So that a child can see which way a toy quadcopter points, a trim that stands out from the grey body wraps its nose and passes the light of two lamps at y = −12, which shine sideways through windows reaching 3.1 mm above the deck. Measured from the centreline, the craft's centre and the top of the 0.92 mm deck it sits on, there are two 1.2 mm holes at x ±4.5, y −30 and two slots, 1.6 mm across and 2.4 along, at x ±11.45, y −21; the raised canopy inside it is 21.0 mm wide at y = −24.2, 21.8 at y = −8, and begins at y = −28.6, and the body's edge behind it runs from x ±13.2, y −10.3 to x ±11.2, y −8.2. It must survive knocks indoors and in the garden, may not reach ahead of y = −33, and is wanted 200,000 times a year.

Light has to come through, so this is a thin moulding in white translucent ABS with 0.9 mm walls, and a slit 2.6 mm long in the skirt beside each lamp lets out a brighter spot.

The shape is a horseshoe, 31 mm wide, open in the middle for the canopy. Two 1.14 mm pegs drop into the front holes and locate it. Two legs, 2.2 mm along the craft, go through the slots and hold it down. Their barbs reach about 0.35 mm under the deck's edge, with 0.03 mm of play in height.

The barbs point inward, into the open middle of the horseshoe. The mould can therefore reach straight down onto them and needs no slide. The front edge ends at y = −32.6, inside the limit.

The part in build123d (millimetres):

```python
"""Nose trim, in its place on the craft: z counts from the floor, so the top of the deck is at z = EAR_TOP_Z."""

import functools
import math
from build123d import *

WALL, SHELL = 0.9, 0.92  # the small mouldings, and the body's two halves
RIB = 0.9  # at its tip
DRAFT = 0.7  # degrees
LEAN = math.tan(math.radians(DRAFT))
CENTRED_UP = (Align.CENTER, Align.CENTER, Align.MIN)
EAR_TOP_Z = 16.9
ABOVE_Z = 26  # clear of the spine
CROWN, BEAD_H, SHOULDER_DROP, SHOULDER_SLOPE = 0.55, 0.22, 0.8, 0.5
BARB = 0.4
TRIM_PLAN = [(0, -32.6), (7.3, -32), (12.7, -26.5), (15.5, -12.9), (11.2, -8.3), (0, -8)]
TRIM_INNER = [(0, -28.7), (6.4, -28.1), (10.6, -24.2), (11, -8), (11, -4), (0, -3)]
TRIM_ROWS = [(-34, 18.5, 5.5, 7.1), (-27, 21.1, 6.5, 8.2), (-17, 22.7, 7, 8.9), (-7, 23.3, 7, 9)]
TRIM_PEG_AT, PEG_D, PEG_PLAY, TRIM_HOOK_AT, TRIM_HOOK_W = (4.5, -30), 1.2, 0.06, (10.7, -21), 2.2
HOOK_Z = EAR_TOP_Z - SHELL - 0.03
LAMP_Y = -12
LAMP_SLIT = (2.6, 18.6)  # in the skirt of the trim, which is translucent and glows as well: along, top


def moved_in(half, by):
    """A half outline with every side moved inward."""
    ring = [Vector(-half[1][0], half[1][1]), *map(Vector, half), Vector(-half[-2][0], half[-2][1])]
    normals = [(b - a).normalized().rotate(Axis.Z, 90) for a, b in zip(ring, ring[1:])]
    return [tuple(p + (m + n) * (by / (1 + m.dot(n))))[:2] for p, m, n in zip(ring[1:], normals, normals[1:])]


def plan(half, z, inset=0.0, corner=0.0, corners=None):
    """A symmetric outline at height z: an arc across each end, straight sides, and all corners or only so many of the foremost rounded."""
    front, *right, rear = moved_in(half, inset)
    left = [(-x, y) for x, y in right]
    with BuildSketch(Plane.XY.offset(z)) as outline:
        with BuildLine():
            ThreePointArc(left[0], front, right[0])
            Polyline(right)
            ThreePointArc(right[-1], rear, left[-1])
            Polyline(left[::-1])
        make_face()
        if corner:
            fillet(outline.vertices().sort_by(Axis.Y)[:corners], corner)
    return outline.sketch.face()


def drafted(half, z0, z1, inset=0.0, corner=0.0, lean=LEAN):
    """A prism on an outline that narrows from z0 to z1."""
    with BuildPart() as prism:
        loft([plan(half, z0, inset, corner), plan(half, z1, inset + lean * abs(z1 - z0), corner)], ruled=True)
    return prism.part


def across(y):
    return Plane((0, y, 0), x_dir=(1, 0, 0), z_dir=(0, -1, 0))


def roof_section(y, top, spine, ledge, inset):
    """Crowned spine, a low bead along each of its edges, and the sloping shoulders. Inside, the beads are left out."""
    top, ledge = top - 1.06 * inset, ledge - 0.2 * inset
    bead = [(spine, top - CROWN), (spine + BEAD_H, top - CROWN + BEAD_H), (ledge - 0.3, top - CROWN + BEAD_H - 0.1)]
    right = ([] if inset else bead) + [(ledge, top - SHOULDER_DROP), (18, top - SHOULDER_DROP - SHOULDER_SLOPE * (18 - ledge)), (18, 0)]
    left = [(-x, z) for x, z in right]
    with BuildSketch(across(y)) as section:
        with BuildLine():
            ThreePointArc(left[0], (0, top), right[0])
            Polyline(right + left[::-1])
        make_face()
    return section.sketch.face()


def block(x, y, z0, z1, wide, long):
    """A rib or a window of that size at its tip z1, which grows toward its root z0."""
    with BuildPart() as rib:
        for z, more in ((z0, 2 * LEAN * abs(z1 - z0)), (z1, 0)):
            with BuildSketch(Plane((x, y, z))):
                Rectangle(wide + more, long + more)
        loft(ruled=True)
    return rib.part


def lamp_slits():
    along, top = LAMP_SLIT
    return [block(side * TRIM_PLAN[3][0], LAMP_Y, EAR_TOP_Z, top, 6, along) for side in (1, -1)]


@functools.cache
def trim_skin(inset):
    with BuildPart() as skin:
        add(drafted(TRIM_PLAN, EAR_TOP_Z - inset, ABOVE_Z, inset, 0.8, lean=2 * LEAN))
        loft([roof_section(*row, inset) for row in TRIM_ROWS], mode=Mode.INTERSECT)
    return skin.part


x, y = TRIM_HOOK_AT
with BuildPart() as pegs:  # two pegs locate its front, and a hook on each springy leg holds it down
    add(block(x + RIB / 2, y, ABOVE_Z, HOOK_Z - 1, RIB + 0.2, TRIM_HOOK_W))
    with Locations((*TRIM_PEG_AT, HOOK_Z)):
        Cylinder((PEG_D - PEG_PLAY) / 2, 6, align=CENTRED_UP)
    chamfer(pegs.edges().filter_by(GeomType.CIRCLE).sort_by(Axis.Z)[0], 0.15)
    mirror(about=Plane.YZ)
    loft([roof_section(*row, WALL * 0.7) for row in TRIM_ROWS], mode=Mode.INTERSECT)
with BuildPart() as trim:
    add(trim_skin(0))
    add(trim_skin(WALL), mode=Mode.SUBTRACT)
    add(pegs.part)
    extrude(plan(TRIM_INNER, HOOK_Z - 2), 12, dir=(0, 0, 1), mode=Mode.SUBTRACT)
    add(lamp_slits(), mode=Mode.SUBTRACT)
    with BuildSketch(across(y)):  # the barbs stand clear of the roof's edge, so the mould needs no slide
        Polygon((x + 0.3, HOOK_Z), (x - BARB, HOOK_Z), (x - BARB, HOOK_Z - 0.15), (x + 0.1, HOOK_Z - 1), (x + 0.3, HOOK_Z - 1), align=None)
        mirror(about=Plane.YZ)
    extrude(amount=TRIM_HOOK_W / 2 - 0.05, both=True)

result = trim.part
```
